So that a transformer's laminated core can't float to a voltage of its own, one conductor ties it to the earthed steel clamp beam beside it; 200 are needed a year. Measured from the core's middle plane and the beam's top face, the core's top lies 3 mm lower, and two of its sheets are notched at 21 mm to leave a slot 0.6 mm thick, 27 mm wide and 41 mm deep; the beam's flange runs from 84 to 134 mm and has a hole for an M8 bolt at 113 mm, in line with the slot's middle. Only the small capacitive current of the windings flows, a drip tray lies 50 mm above the beam, and core and beam must touch electrically nowhere else.

The slot calls for a thin tongue and the beam for a flat lug, so the strap is one strip with a single right-angle bend. I cut it from 0.6 mm copper, which fills the place of the two notched sheets, and tin it so that the contact faces don't tarnish. The current is tiny; 25 x 0.6 = 15 mm² is far more than it needs, and the width is there for handling and for the bolt.

The tongue reaches 43 mm below the beam's top, which puts 40 mm of it between the sheets and leaves 1 mm at the slot's bottom. At 25 mm wide it also has 1 mm on each side.

The level part runs straight across to the beam, 3 mm above the core, and ends 15 mm past the bolt, still on the flange. Its hole of 9 mm gives the M8 bolt a little play and leaves 8 mm of copper on either side.

CAD program (build123d, mm):

```python
"""Core strap. Earths the core at one point; it lies on an upper beam at z = 0."""

from build123d import *

PAD_T = 3
TIE_X = 113
CORE_STRAP_W = 25
CORE_STRAP_T = 0.6
CORE_STRAP_X = 21
CORE_STRAP_IN = 40
CLEAR = {3: 3.4, 4: 4.5, 5: 5.5, 6: 6.6, 8: 9, 10: 11, 12: 13.5, 16: 17.5}
UP = (Align.CENTER, Align.CENTER, Align.MIN)
CUT = Mode.SUBTRACT


def boss(d, z0, z1, points=((0, 0),), mode=Mode.ADD):
    with Locations(*[(x, y, min(z0, z1)) for x, y in points]):
        Cylinder(d / 2, abs(z1 - z0), align=UP, mode=mode)


def bent_strip(plane, path, width, t):
    """Strip bent along the middle line path, with an inside radius of one thickness."""
    with BuildSketch(plane) as edge_on:
        with BuildLine():
            FilletPolyline(*path, radius=1.5 * t)
        trace(line_width=t)
    extrude(edge_on.sketch, amount=width / 2, both=True)


mid = CORE_STRAP_T / 2
with BuildPart() as strap:
    bent_strip(Plane.XZ, [(CORE_STRAP_X, -PAD_T - CORE_STRAP_IN), (CORE_STRAP_X, mid), (TIE_X + 15, mid)], CORE_STRAP_W, CORE_STRAP_T)
    boss(CLEAR[8], 0, CORE_STRAP_T, [(TIE_X, 0)], CUT)

result = strap.part
```
